Two plates per cart, 1,200 a year, close the ends of a tool tray and hold the ends of the push handle. The tray is 1.9 mm steel sheet. Measured from the lower rear corner of its section, the floor runs 186 mm forward, the front rises to a point 230 mm forward and 85 mm up, the back rises 105 mm, and a lip runs on to 66 mm forward and 138 mm up. The handle is a 26.9 mm tube with a 2.6 mm wall. Its centre is 87 mm forward and 206 mm up, and it butts against the plate's inner face. Tipping the loaded cart takes some 250 N at the handle, of which one plate may see half. Hands pass close to the edges, and the cart stands outdoors.

A flat plate can close the tray and reach up to the handle in one piece. Having no bends, the same blank fits left and right. It is laser cut from 3.04 mm S235, tumbled to take the sharpness off its edges, welded and powder coated.

The outline follows the tray 1 mm outside its floor and back, and a little more at the front and lip. Above the lip it narrows along straight sides that run tangent to a 27 mm radius round the handle. That leaves 13.5 mm of plate outside the tube for the fillet weld.

With 125 N in its own plane the plate is hardly stressed, since it is still about 80 mm wide just below the tube. The thickness is there for welding to the tube and for side knocks. Corners near the hands are rounded at 14 mm and those at the floor at 5 mm.

The part in OpenSCAD (millimetres):

```openscad
// Tray end.

$fn = 96;

IN = 25.4;
GA11 = 3.04;
PLATE = 6.35;
POST = 1.5 * IN;
POST_Y = 430;
POST_RISE = 895;
POST_BEND = 53;
POST_R = 3 * POST;
POST_ARM = 134;
POST_END = [POST_Y + POST / 2 - POST_R, PLATE + POST_RISE] + bend([POST_R, POST_ARM]); // [y, z] of the open end of the cart's bent post, on which the handle lies; y runs out of that end, x through the post's upper face
TRAY_Z = 873;
TRAY_LINE = [[-230, 85], [-186, 0], [0, 0], [0, 105], [-66, 138]];
END_NOSE = [-236, 94];
END_SHOULDER = [1, 110];
END_NECK = [-48, 134];
END_R = 27;
HANDLE_D = 26.9;
HANDLE_AT = 34;
HANDLE = POST_END + bend([(POST + HANDLE_D) / 2, -HANDLE_AT]); // [y, z]

// A vector in the frame of the post's end, turned into the cart's [y, z].
function bend(v) = [
    v[0] * cos(POST_BEND) - v[1] * sin(POST_BEND),
    v[0] * sin(POST_BEND) + v[1] * cos(POST_BEND)
];

// Angle at which a line from the point touches the circle.
function touch(point, centre, r, side) =
    let (d = point - centre)
    atan2(d[1], d[0]) + side * acos(r / norm(d));

function arc(centre, r, from, to) =
    let (steps = ceil($fn * abs(to - from) / 360))
    [for (i = [0 : steps])
        let (a = from + (to - from) * i / steps)
        centre + r * [cos(a), sin(a)]];

// Arc that rounds the corner between the points before and after it.
function fillet(before, corner, after, r) =
    let (
        u = (before - corner) / norm(before - corner),
        v = (after - corner) / norm(after - corner),
        half = acos(u * v) / 2,
        centre = corner + (u + v) / norm(u + v) * r / sin(half),
        start = corner + u * r / tan(half) - centre,
        from = atan2(start[1], start[0]),
        sweep = sign(cross(v, u)) * (180 - 2 * half)
    )
    arc(centre, r, from, from + sweep);

top = HANDLE - [POST_Y, TRAY_Z];
front = [TRAY_LINE[1][0] - 1, -1];
back = [1, -1];
crown = arc(top, END_R, touch(END_NECK, top, END_R, 1), touch(END_NOSE, top, END_R, -1) + 360);

module end() {
    linear_extrude(GA11)
        polygon(concat(
            fillet(crown[len(crown) - 1], END_NOSE, front, 14),
            fillet(END_NOSE, front, back, 5),
            fillet(front, back, END_SHOULDER, 5),
            fillet(back, END_SHOULDER, END_NECK, 14),
            fillet(END_SHOULDER, END_NECK, crown[0], 14),
            crown
        ));
}

end();
```
